Turning output of a large robot joint: it carries the gear's flexible cup on one end and the driven link on the other. 1,000 a year.

z = 0 is the link end.
- Link flange: recess 90 mm across, 3 mm deep; twelve M6 screws on a 66 mm circle from 15°, reaching 11 mm in; 5 mm dowel at 90°.
- Rubber lip seal for a 90 mm shaft, z = 4 to 12.
- Crossed roller bearing 80 × 120 × 16 mm, its rings ground to width, from z = 13.5. A 5 mm ring with a 52.2 mm bore clamps its inner ring, with twelve M4 screws on a 72 mm circle.
- Gear cup: seat at z = 40.05, 52 mm across, bore 26 mm, eight M8 screws on a 40 mm circle reaching 9 mm in. The cup lies on a 0.15 mm friction shim; shim, cup and screw bush stack 11 mm high. The cup must run true to the bearing within about 0.01 mm.
- Cable tube 16 mm outside, 14 mm inside, bonded in from the gear end to a stop at z = 22.
- Torque 346 N m, braking 456 N m; tilting moment up to 456 N m.

Everything here hangs on one axis: seal, bearing and gear cup. The hub is turned from C45, whose threads stand the M8 preload and whose seats can be ground. Its outside only steps down from the link end: 89.92, 80.01, 51.96 and 25.99 mm. One holding therefore reaches all the ground seats, which keeps the cup true to the bearing.

The first land serves both the link flange's recess and the seal. The bearing seat is 15.92 mm long under a 16 mm ring, so the ring stands 0.08 mm proud and the clamp ring always grips it.

A 50 mm hollow lightens the link end and stops at z = 21. That leaves about 4.5 mm of steel under the M8 holes, which are 14.5 mm deep. The M6 and M4 holes come from opposite faces at staggered angles. A 16 mm bore takes the cable tube down to a 1 mm shoulder with a 14 mm opening.

CAD program (build123d, mm):

```python
"""Output hub 32. Its link end lies at z = -4 here, so every z is 4 mm less than in the brief."""

import math
from collections import namedtuple
from types import SimpleNamespace
from build123d import *

SEAM = 1  # gap between two links
GEAR_EFFICIENCY = 0.8
PILOT_PLAY = 0.04  # off the shaft of each pilot
FINE_PLAY = 0.01  # IT6 pilots that centre the gear
SEAT_GRIP = 0.012  # k5 and N6 seats of pressed bearing rings
RING_NIP = 0.08  # the roller bearing's inner ring stands proud of its seat by more than the sizes scatter; the screws dish its clamp ring onto the hub, below yield
LEAD_IN = 0.5  # chamfer on turned edges
PITCH = {2: 0.4, 2.5: 0.45, 3: 0.5, 4: 0.7, 5: 0.8, 6: 1, 8: 1.25}
TAP_DRILL = {2: 1.6, 2.5: 2.05, 3: 2.5, 4: 3.3, 5: 4.2, 6: 5, 8: 6.8}
DRILL_POINT = 0.3  # 118 degrees: height over diameter
SCREW_LENGTHS = (5, 6, 8, 10, 12, 16, 20, 25, 30, 35, 40, 45, 50)
HUB_SPIGOT = 3  # depth of the output hub in its flange, the base or the tool body
HUB_SCREWS = 12
SHIM_T = 0.15  # diamond-coated friction shim between hub and flexspline
LIP = 2  # depth of the pilots between sensor, gear ring, motor flange and stator support
TUBE_STOP = 1  # shoulders that the cable tube ends on, in the hub and in the encoder carrier
RETAINER_T = 2  # plate over the front bearing's outer ring
SLEEVE_WALL = 1.5
FLANGE_T = 12.5  # motor flange
WAVE_WASHER_T = 1
BOARD_T = 1.6
BRIDGE_POST = 6
BRIDGE_T = 4
BOARD_SPACER = 4
READER_T, READER_AIR = 0.9, 0.4  # encoder chip, and its gap to the ring
READ_GAP = READER_T + READER_AIR
LEAD_HOLE = 8


class Joint(SimpleNamespace):
    """One size of joint module. z runs from the housing's mouth toward the cap, x toward the neck.
    Torques in N m: gear_rated is the gear's figure at 2000 rpm, gear_mean and gear_peak are its limits of mean and repeated load, peak is the controller's limit.
    The motor gives motor_torque at motor_amps up to motor_rpm; at the axis's top speed its back-EMF is 41 V of the 48."""

    def __init__(self, **sizes):
        super().__init__(**sizes)
        self.rated = min(self.gear_mean, round(self.motor_torque * self.ratio * GEAR_EFFICIENCY))
        self.waist_d = self.sensor_bore + 2 * self.waist_wall
        self.sleeve_d = self.journal + 2 * SLEEVE_WALL
        self.z_link = -SEAM - self.link_t
        self.z_hub = -SEAM - HUB_SPIGOT
        self.z_bearing = self.seal_w + 1.5
        self.z_clamp = self.z_bearing + self.bearing_w
        self.z_shoulder = self.z_clamp + LIP + self.sensor_flange  # the cartridge seats here in the housing
        self.z_cup = self.z_ring - self.cup_depth
        self.z_pocket = round(self.z_cup - 2.4 * self.boss_m)  # the hub is hollow up to the flexspline's threads
        self.z_collar = self.z_ring + LIP  # the sensor's rim and the housing's heat collar end here
        self.z_waist = self.z_shoulder + self.waist_length / 2
        self.z_flange = self.z_ring + self.ring_w
        self.z_shaft = self.z_flange - 0.3 - LIP
        self.z_support = self.z_flange + FLANGE_T
        self.z_stack = self.z_support + self.coil_gap + self.coil_end
        self.z_end_wall = self.z_stack + self.stack + self.coil_end + 1.5
        self.z_leads = self.z_stack + self.stack + self.coil_end - LEAD_HOLE / 2 + 1.5
        self.z_brake = self.z_end_wall + self.rear_bearing[2] + WAVE_WASHER_T + 2
        self.z_reader = self.z_brake + self.post
        self.z_track = self.z_reader - READ_GAP
        self.z_output_track = self.z_reader + BOARD_T + READ_GAP
        self.z_bridge = self.z_reader + BOARD_T + BRIDGE_POST
        self.z_driver = self.z_bridge + BRIDGE_T + BOARD_SPACER


BIG_END = dict(end="large", tube_d=16, tube_wall=1, tube_seal_od=22, shaft_bore=18, journal=35, shaft_seal_od=45, front_bearing_od=47, cam_pcd=28,
               retainer_d=62, retainer_bore=43, retainer_pcd=54, retainer_m=2.5,
               rear_bearing=(25, 37, 7), brake_shaft=24, flats=22, shaft_end=21, brake_d=70, brake_t=18, brake_pcd=61,
               post=25, post_pcd=80, track_d=56, track_bore=22, tail_bearing=(20, 27, 4), pole_pairs=64, reader_d=88, driver_d=92, board_hole=16, brake_watts=9)
SIZE_32 = Joint(size=32, ratio=120, gear_rated=178, gear_mean=281, gear_peak=459, peak=346, motor_torque=2.95, motor_amps=18, motor_rpm=2500, brake="large", brake_torque=3.8,
                link_d=140, link_t=12, link_pcd=130, link_m=4, way_w=8, land=90, seal_od=110, seal_w=8, bearing_bore=80, bearing_od=120, bearing_w=16, roller_pcd=99, roller=6.1,
                cartridge_d=138, case_pcd=128, case_m=4, case_screws=18, hub_pcd=66, hub_m=6, hub_pocket=50, dowel=5, clamp_t=5, clamp_pcd=72, clamp_m=4, clamp_screws=12, bush_t=4,
                sensor_flange=8.5, sensor_bore=86, waist_wall=1, waist_length=12, sensor_rim=116, leg_x=64, leg_w=30, leg_h=15,
                z_ring=60, ring_d=110, ring_w=14, ring_pcd=100, gear_m=5, teeth_pcd=81.28, cup_depth=23.8, boss_d=52, boss_t=6.8, boss_bore=26, boss_pcd=40, boss_screws=8, boss_m=8,
                support_d=125, support_pcd=117, support_m=4, stator_d=100, stack=19, coil_gap=1, coil_end=6, stator_bore=75, rotor_bore=62, stator_rim=2.5, slots=24, poles=28, **BIG_END)
DOWN = (Align.CENTER, Align.CENTER, Align.MAX)
Turned = namedtuple("Turned", "start outside inside")
Holes = namedtuple("Holes", "name places d depth thread sink reamed through cone pointed fine", defaults=(0, None, False, False, 0, False, 0))


def half_section(shape):
    """Outer and inner contour of a turned shape as (r, z), with a lead-in on every outside edge."""
    def corners(steps):
        starts = [shape.start] + [z for _, z in steps[:-1]]
        return [Vector(d / 2, z) for (d, end), begin in zip(steps, starts) for z in (begin, end)]

    outer, inner = corners(shape.outside), corners(shape.inside)
    loop, sides = outer + inner[::-1], ([], [])
    for k, p in enumerate(loop):
        come, go = p - loop[k - 1], loop[(k + 1) % len(loop)] - p
        edge = min(LEAD_IN, round(0.3 * min(come.length, go.length), 1))
        points = [p - come.normalized() * edge, p + go.normalized() * edge] if come.cross(go).Z > 0 and p.X > 0 else [p]
        sides[k >= len(outer)].extend((q.X, q.Y) for q in points)
    return sides[0], sides[1][::-1]


def section_of(points):
    """A closed half section in the XZ plane."""
    with BuildSketch(Plane.XZ) as section:
        with BuildLine():
            Polyline(*points, close=True)
        make_face()
    return section.sketch


def turn(shape):
    outer, inner = half_section(shape)
    revolve(section_of(outer + inner[::-1]), axis=Axis.Z)


def drill(*patterns):
    for holes in patterns:
        with Locations(*holes.places):
            if holes.sink:
                Cylinder(holes.sink[0] / 2, holes.sink[1], align=DOWN, rotation=(0, 0, 90), mode=Mode.SUBTRACT)
            if holes.cone:
                Cone(1, holes.cone / 2, holes.cone / 2 - 1, align=DOWN, rotation=(0, 0, 45), mode=Mode.SUBTRACT)
            if holes.pointed:
                with Locations((0, 0, -holes.depth)):
                    Cone(1, holes.d / 2, DRILL_POINT * (holes.d - 2), align=DOWN, mode=Mode.SUBTRACT)
            if holes.thread:
                Cylinder(holes.d / 2, holes.thread, align=DOWN, mode=Mode.SUBTRACT)
            if holes.depth > holes.thread:
                Cylinder((TAP_DRILL[holes.d] if holes.thread else holes.d) / 2, holes.depth, align=DOWN, mode=Mode.SUBTRACT)


def spaced(count, first=0):
    return [first + 360 * k / count for k in range(count)]


def circle_of(pcd, angles, z, facing=1):
    """Places on a bolt circle that face up or down the axis."""
    return [Rot(0, 0, a) * Pos(pcd / 2, 0, z) * Rot(0 if facing > 0 else 180, 0, 0) for a in angles]


def screw_length(m, grip, hold=1.5):
    """The shortest stock screw that passes grip and goes hold diameters into its thread."""
    return next(n for n in SCREW_LENGTHS if n >= grip + hold * m - 0.01)


def tapped(name, places, m, engaged):
    """Blind threads with run-out behind the screw's tip."""
    thread = math.ceil(2 * (engaged + 2 * PITCH[m])) / 2
    return Holes(name, places, m, math.ceil(2 * (thread + 2 * PITCH[m])) / 2, thread)


def turned_piece(shape, holes=()):
    with BuildPart() as piece:
        turn(shape)
        drill(*holes)
    return piece.part


HUB_ANGLES = spaced(HUB_SCREWS, 180 / HUB_SCREWS)
DOWEL_ANGLE = 90


def fastenings(j):
    """The screw rings of a module: thread, stock length, z under the heads, and how far they go into their threads."""
    def fixing(m, head, thread_mouth, hold=1.5):
        length = screw_length(m, abs(head - thread_mouth), hold)
        return SimpleNamespace(m=m, length=length, z=head, engaged=length - abs(head - thread_mouth))

    return SimpleNamespace(
        case=fixing(j.case_m, j.z_bearing - 2.5, j.z_shoulder),
        keeper=fixing(3, j.z_shoulder - 0.5 - screw_length(3, j.bearing_w + LIP + 3), j.z_clamp + LIP),
        link=fixing(j.link_m, -SEAM - j.link_m - 0.5, j.z_link),
        hub=fixing(j.hub_m, j.z_link, j.z_hub),
        clamp=fixing(j.clamp_m, j.z_clamp + j.clamp_t, j.z_clamp),
        cup=fixing(j.boss_m, j.z_cup + j.boss_t + j.bush_t, j.z_cup - SHIM_T, 1),
        ring=fixing(j.gear_m, j.z_ring + screw_length(j.gear_m, j.ring_w + 3) - 1.5 * j.gear_m, j.z_ring),
        cam=fixing(3, j.z_ring, j.z_shaft, 1.2),
        retainer=fixing(j.retainer_m, j.z_support + RETAINER_T, j.z_support, 2),
        support=fixing(j.support_m, j.z_support + j.support_m + 1, j.z_support),
        brake=fixing(3, j.z_brake + j.brake_t - 7, j.z_brake))


def output_hub(j):
    """The seal's land, the seat of the roller bearing's inner ring and the flexspline's spigot, all ground in one holding."""
    seat, face, end, fix = j.z_clamp - RING_NIP, j.z_cup - SHIM_T, j.z_cup + j.boss_t + LIP, fastenings(j)
    shape = Turned(j.z_hub, [(j.land - 2 * PILOT_PLAY, j.z_bearing), (j.bearing_bore + SEAT_GRIP, seat), (j.boss_d - PILOT_PLAY, face), (j.boss_bore - FINE_PLAY, end)],
                   [(j.hub_pocket, j.z_pocket), (j.tube_d - 2 * j.tube_wall, j.z_pocket + TUBE_STOP), (j.tube_d, end)])
    return shape, [tapped("hub threads", circle_of(j.hub_pcd, HUB_ANGLES, j.z_hub, -1), j.hub_m, fix.hub.engaged),
                   Holes("hub dowel", circle_of(j.hub_pcd, [DOWEL_ANGLE], j.z_hub, -1), j.dowel, j.dowel + 1, reamed=True),
                   tapped("clamp ring threads", circle_of(j.clamp_pcd, spaced(j.clamp_screws), seat), j.clamp_m, fix.clamp.engaged),
                   tapped("flexspline threads", circle_of(j.boss_pcd, spaced(j.boss_screws), face), j.boss_m, fix.cup.engaged)]


result = turned_piece(*output_hub(SIZE_32))
```
